Between a relay's heatsink and its circuit board lies a hidden insulating floor, which also contains liquid resin poured over the triac. The heatsink's face is z = 0 and reaches 95 °C; x and y start at its middle.

The triac, up to 15.5 × 21.1 mm, must touch that face. Resin rises to z = 5.5, and the board rests at z = 7.6. Terminal pads need support from below: at z = 13.3 for x = 4.2, y = ±34, beside 5.2 mm collars, and at z = 17 for x = -6.2, y = ±12, beside 4.5 mm collars.

A housing, 20.1 × 76.6 mm inside, comes down over everything. It has windows 4.2 mm wide, from z = 11 to 12.5, in both long walls at y = ±19.9, to catch on. Two M3 screws in 4 mm sleeves, at x = -7.1, y = ±34, then clamp the housing's floor on this piece at z = 1.5. Quantity: 200,000 a year.

Heat, mains voltage and many small features point to one moulding, in flame-retardant PBT-GF30.

The floor is 1.5 mm thick, 19.6 mm wide and 76.2 mm long, so it drops into the housing with a little play. A 16 × 22 mm window lets the triac reach the metal. A rebate 1 mm wide and 0.5 mm deep round it takes a silicone bead, without which the resin could run out underneath.

The tray's walls are 1.2 mm thick, and their rim carries the board at 7.6 mm. The tray is narrower towards its ends, which leaves room for four snap hooks. Each is 1 mm thick and about 9.7 mm long up to its barb, and bends 0.5 mm on entry: 1.5 × 1 × 0.5 / 9.7² = 0.8% strain.

Pairs of 1.2 mm posts support each pad, with the collar between them. The slots for the sleeves are 4.2 mm wide and open at the side.

CAD program (FreeCAD, mm):

```python
"""Base. The lower housing: only its hooks show"""

import math

import FreeCAD as App
import Part
from FreeCAD import Vector

SLEEVE = (4, 3.2, 3)
PLAY = 0.1
DRAFT = 0.5
WALL = 1.2
EDGE_R = 0.4
HOUSING_L = 79
HOUSING_W = 22.5
HOUSING_R = 0.6
FENCE_Y = 17.8
WELL_X = -7.1
WELL_Y = 34
LOAD_X = 4.2
LOAD_Z = 14.5
INPUT_X = -6.2
INPUT_Z = 18
WINDOW_W = 4.2
WINDOW_Z = 11
WINDOW_H = 1.5
FLOOR_T, TRAY_W, TRAY_L, WAIST_W, WAIST_L = 1.5, 19.6, 33.6, 15.6, 53
SNAP_W, SNAP_T, SNAP_BARB, POST_T = 3.8, 1, 0.55, 1.2
BOARD_Z = 7.6
TRIAC_WINDOW, SEAL_W, SEAL_H = (16, 22), 1, 0.5  # takes the largest TOP3, 15.5 x 21.1; rebate for a silicone bead
FLOOR_L = HOUSING_L - 2 * WALL - 4 * PLAY
SNAP_Y, CATCH_Z, SLEEVE_HOLE = FENCE_Y + WINDOW_W / 2, WINDOW_Z + 2 * PLAY, SLEEVE[0] + 2 * PLAY
LOAD = dict(x=LOAD_X, z=LOAD_Z, thread=4, t=1.2, posts=(30.6, 37.8))
INPUT = dict(x=INPUT_X, z=INPUT_Z, thread=3.5, t=1, posts=(11.1, 14.1))
ENDS = (-1, 1)


def outline(w, l, r, z):
    """A rectangle round the origin at the height z, with corners of radius r."""
    x, y = w / 2 - r, l / 2 - r
    corners = [Vector(x, y, z), Vector(-x, y, z), Vector(-x, -y, z), Vector(x, -y, z)]
    if not r:
        return Part.makePolygon(corners + corners[:1])
    arcs = [Part.makeCircle(r, corner, Vector(0, 0, 1), 90 * i, 90 * i + 90) for i, corner in enumerate(corners)]
    edges = []
    for arc, following in zip(arcs, arcs[1:] + arcs[:1]):
        start = arc.valueAt(arc.LastParameter)
        end = following.valueAt(following.FirstParameter)
        edges += [arc, Part.makeLine(start, end)]
    return Part.Wire(edges)


def drafted(x, y, z, r=0):
    """A block over the spans x and y at the height z[0], which tapers toward z[1]."""
    w, l, h = abs(x[1] - x[0]), abs(y[1] - y[0]), abs(z[1] - z[0])
    inset = h * math.tan(math.radians(DRAFT))
    block = Part.makeLoft([outline(w, l, r, 0),
                           outline(w - 2 * inset, l - 2 * inset, r - inset if r else 0, h)], True, True)
    block.Placement = App.Placement(Vector(sum(x) / 2, sum(y) / 2, z[0]),
                                    App.Rotation(Vector(1, 0, 0), 0 if z[1] > z[0] else 180))
    return block


def span(size, middle=0):
    return middle - size / 2, middle + size / 2


def posts(terminal):
    """Middle x, middle y and length of the posts under a pair of terminals; each collar lies between two."""
    (y0, y1), x = terminal["posts"], (terminal["thread"] + terminal["t"] + POST_T) / 2
    return [(terminal["x"] + side * x, end * (y0 + y1) / 2, y1 - y0) for side in ENDS for end in ENDS]


def tray(inset, z):
    """The cross-shaped tray round the triac, narrow between the snap hooks."""
    return [drafted(span(w - 2 * inset), span(l - 2 * inset), z, 0.5) for w, l in ((TRAY_W, TRAY_L), (WAIST_W, WAIST_L))]


root, face, top = TRAY_W / 2, TRAY_W / 2 + PLAY, WINDOW_Z + WINDOW_H - 2 * PLAY
profile = [(root - SNAP_T, FLOOR_T), (root, FLOOR_T), (face, CATCH_Z), (face + SNAP_BARB, CATCH_Z),
           (face + SNAP_BARB, CATCH_Z + 2 * PLAY), (face, top), (face - SNAP_T, top)]
points = [Vector(x, -SNAP_W, z) for x, z in profile]
hook = Part.Face(Part.makePolygon(points + points[:1])).extrude(Vector(0, 2 * SNAP_W, 0))
hook = hook.common(drafted((0, HOUSING_W), span(SNAP_W), (FLOOR_T, top)))

base = drafted(span(TRAY_W), span(FLOOR_L), (FLOOR_T, 0), HOUSING_R)
base = base.multiFuse(tray(0, (FLOOR_T, BOARD_Z))).removeSplitter()
for block in tray(WALL, (BOARD_Z, FLOOR_T)):
    base = base.cut(block)

added = []
for end in ENDS:
    for angle in (0, 180):
        added.append(hook.rotated(Vector(0, 0, 0), Vector(0, 0, 1), angle).translated(Vector(0, end * SNAP_Y, 0)))
for terminal in (LOAD, INPUT):
    for x, y, length in posts(terminal):
        added.append(drafted(span(POST_T, x), span(length, y), (FLOOR_T, terminal["z"] - terminal["t"]), EDGE_R))
base = base.multiFuse(added).removeSplitter()

base = base.cut(drafted(*map(span, TRIAC_WINDOW), (FLOOR_T, 0)))
base = base.cut(drafted(*[span(size + 2 * SEAL_W) for size in TRIAC_WINDOW], (0, SEAL_H), SEAL_W))
for end in ENDS:
    y, r = end * WELL_Y, SLEEVE_HOLE / 2
    sides = Part.makePolygon([Vector(WELL_X, y + r, 0), Vector(-TRAY_W, y + r, 0),
                              Vector(-TRAY_W, y - r, 0), Vector(WELL_X, y - r, 0)])
    arc = Part.Arc(Vector(WELL_X, y - r, 0), Vector(WELL_X + r, y, 0), Vector(WELL_X, y + r, 0)).toShape()
    slot = Part.Face(Part.Wire(sides.Edges + [arc]))
    base = base.cut(slot.extrude(Vector(0, 0, FLOOR_T)))

result = base.removeSplitter()
Part.show(result)
```
